- Lets a user test that a circuit breaker trips: pressed from the front, it turns the trip bar inside, then springs back.
- Datum: button axis at the cover's front face, z outward.
- Cover: bore 6.1 mm at the front, 5.8 mm at z -10. There a 2 mm web has a 3.1 mm hole with a flat 0.9 mm from the axis, on the trip bar's side.
- Return spring on the web: 5.2 mm outside, 4.4 mm inside, 8 mm long when fitted.
- Trip bar: 6 mm in diameter, axis 4.3 mm to the side at z -26.5. Its finger reaches 7 mm from the axis, toward the button. The finger's upper face is at z -25.3 when set, and the bar must turn at least 6°.
- Push: up to about 18 N if the latch is short of grease, an estimate to be tested.
- Live steel stands nearby; the arc chambers are over 50 mm away.
- 100,000 a year.

A finger on the front and live steel near the stem call for an insulating button. The stem is slim, so it is tough glass-filled nylon, injection moulded; the arc is too far off to melt it.

The 5.7 mm head stands 2 mm proud of the cover. Under it a 3.8 mm neck guides the spring, and its shoulder meets the web after 1.9 mm of travel. The top is then still 0.1 mm proud, so a finger can press it home.

Below the shoulder the stem is 2.8 mm thick, with a flat that stops it turning in the web. A groove 14 mm below the top takes a clip, which holds the button against its spring.

The tip is bevelled so that it bears 5.2 mm from the trip bar's axis. After 0.5 mm of free play, 1.4 mm remains, which turns the bar about 15° where 6° is needed.

The model, in CadQuery:

```python
"""Trip button. Its top is at z 0, 2 mm outside the cover's front face; the trip bar's axis lies toward -x.

SEAM, BUTTON_TOP, BUTTON_SEAT and the bar's second figure are heights above the breaker's back.
"""

import cadquery as cq

SEAM = 41
BAR = (-38.5, SEAM)
PADDLE = 1.2
BUTTON_D = 5.7
BUTTON_TOP = 69.5
BUTTON_SEAT, BUTTON_TRAVEL, BUTTON_FLAT = 57.5, 1.9, 0.8

clip = BUTTON_SEAT - 2 - BUTTON_TOP
shoulder = BUTTON_SEAT + BUTTON_TRAVEL - BUTTON_TOP
tip = BAR[1] + PADDLE + 0.5 - BUTTON_TOP

button = (
    cq.Workplane("XZ")
    .moveTo(0, 0)
    .lineTo(BUTTON_D / 2 - 0.6, 0)
    .tangentArcPoint((BUTTON_D / 2, -0.6), relative=False)
    .lineTo(BUTTON_D / 2, -4)
    .lineTo(1.9, -4)
    .lineTo(1.9, shoulder)
    .lineTo(1.4, shoulder)
    .lineTo(1.4, clip)
    .lineTo(0.95, clip)
    .lineTo(0.95, clip - 0.55)
    .lineTo(1.4, clip - 0.55)
    .lineTo(1.4, tip)
    .lineTo(0, tip)
    .close()
    .revolve(360, (0, 0, 0), (0, 1, 0))
)

# A flat keys the stem, whose bevelled tip bears far out on the trip bar's finger
flat = (
    cq.Workplane("XZ")
    .polyline([(-2, shoulder), (-BUTTON_FLAT, shoulder), (-BUTTON_FLAT, tip + 1.5),
               (0.9, tip), (0.9, tip - 1), (-2, tip - 1)])
    .close()
    .extrude(BUTTON_D / 2, both=True)
)

result = button.cut(flat)
```
